Inside a cart's driven wheel box, a gear that dips into a tub of semi-fluid grease, filled to below its hub, turns right beside a rail wheel that brings in grit, and the upper half of the space between them must be closed off. The gear's tooth face and the wheel's flange face are only 8 mm apart, joined by a 140 mm hub that turns at 21 rpm; the box's end walls are 504 apart and its top is 168 above the axis. At axis height a soft sealing strip, lying on a tub wall 3 to 5 mm from the tooth face, presses up against the part's lower edge. It carries no load, and 100 are needed a year.

The 8 mm gap decides this part. A flat 3 mm plate set 3 mm from the teeth leaves 2 mm to the wheel's flange. A thicker plate would use up running clearance, and a folded one wouldn't fit.

It is laser-cut from S235 and welded to the end walls and top, so it needs no screws in a place nobody can reach.

The plate ends at axis height, where its straight lower edge meets the sealing strip. This also lets the wheel and gear come in from below: the hub rises into a half-round cut of 72 mm radius. That leaves 2 mm round the hub, so nothing rubs. Semi-fluid grease and fine grit can pass such a gap, but it is under 1% of the area to be closed and the grease stands below the hub, so only a little of what is thrown about gets through. It is not a tight seal.

The part in build123d (millimetres):

```python
"""Box partition, drawn lying flat: the origin is on the axle's axis, y is up in the cart, and z runs from the gear toward the wheel."""

from build123d import *

RAIL_H = 107
DECK_T = 10
DECK_Z = RAIL_H + 490
UNDER_Z = DECK_Z - DECK_T
BEAM_H = 120
BEAM_Z = UNDER_Z - BEAM_H
PAD_T = 25
SHIM_T = 2
WHEEL_D = 300
AXLE_Z = RAIL_H + WHEEL_D / 2
BOX_L = 540
BOX_END_T = 10
BOX_END_IN = 8
TOP_T = 15
TOP_Z = BEAM_Z - PAD_T - SHIM_T - TOP_T
BOX_HIGH = TOP_Z - AXLE_Z
BOX_FACE = BOX_L / 2 - BOX_END_IN
PARTITION_T = 3
HUB_GAP = 2
HUB_D = 140
BOX_ROOM = BOX_FACE - BOX_END_T

with BuildPart() as partition:
    Box(2 * BOX_ROOM, BOX_HIGH, PARTITION_T, align=(Align.CENTER, Align.MIN, Align.MIN))
    Hole(HUB_D / 2 + HUB_GAP)

result = partition.part
```
